- Holds a satellite receiver with compass inside a drone's right shoulder, well away from the battery leads.
- Receiver: 40 × 40 × 12 mm, 30 g, on two adhesive pads, each 20 × 14 × 2 mm. Its centre lies 26 mm behind the frame described next.
- Support: only one, a 3 mm cross frame in front. It can take a slot up to 36 mm wide, centred on the receiver. The shelf's top is level with the slot's upper edge.
- Worst load: a 48 g landing on the drone's back, so 14 N through the receiver's centre, square to the shelf.
- No magnetic material near the compass.
- Dry interior; 200 a year.

With one frame to hold it, the shelf is a cantilever. The landing bends it by 14 × 26 = 364 N mm at the frame.

Plywood is non-magnetic, light and glues straight into the frame. At 2 mm thick, with a tab 34 mm wide, the section modulus is 34 × 2² / 6 = 22.7 mm³ and the stress 16 MPa. Three-ply birch carries that with room to spare along its face grain, where it bears about 60 MPa, but not across it, where it bears only about 10 MPa. The face grain must therefore run from the tab to the free edge. The model doesn't show this, so the cutting drawing must.

The plate is 44 × 48 mm, so a margin remains round the 40 mm receiver. It steps in to the tab at the front, and these two shoulders stop against the frame and set the depth. The tab is 3 mm long and ends flush with the frame's far face. The two free corners are rounded to 4 mm. One laser cut makes the whole piece, with no bracket or screw.

The model, in OpenSCAD:

```openscad
// Receiver shelf.

$fn = 96;

PLY = 2;
FRAME_T = 3;
SHELF_SIZE = [44, 48];
SHELF_TAB = 34;
CORNER_R = 4;

// A flat piece, its middle plane at z = 0, so that it serves on either side.
module plate(thickness) {
    linear_extrude(thickness, center = true)
        children();
}

module shelf() {
    hull() {
        translate([-SHELF_SIZE[0] / 2, 0])
            square([SHELF_SIZE[0], SHELF_SIZE[1] - CORNER_R]);
        for (side = [-1, 1])
            translate([side * (SHELF_SIZE[0] / 2 - CORNER_R), SHELF_SIZE[1] - CORNER_R])
                circle(CORNER_R);
    }
    // The tab runs on into the shelf, so that the two are one piece.
    translate([-SHELF_TAB / 2, -FRAME_T])
        square([SHELF_TAB, FRAME_T + 1]);
}

plate(PLY)
    shelf();
```
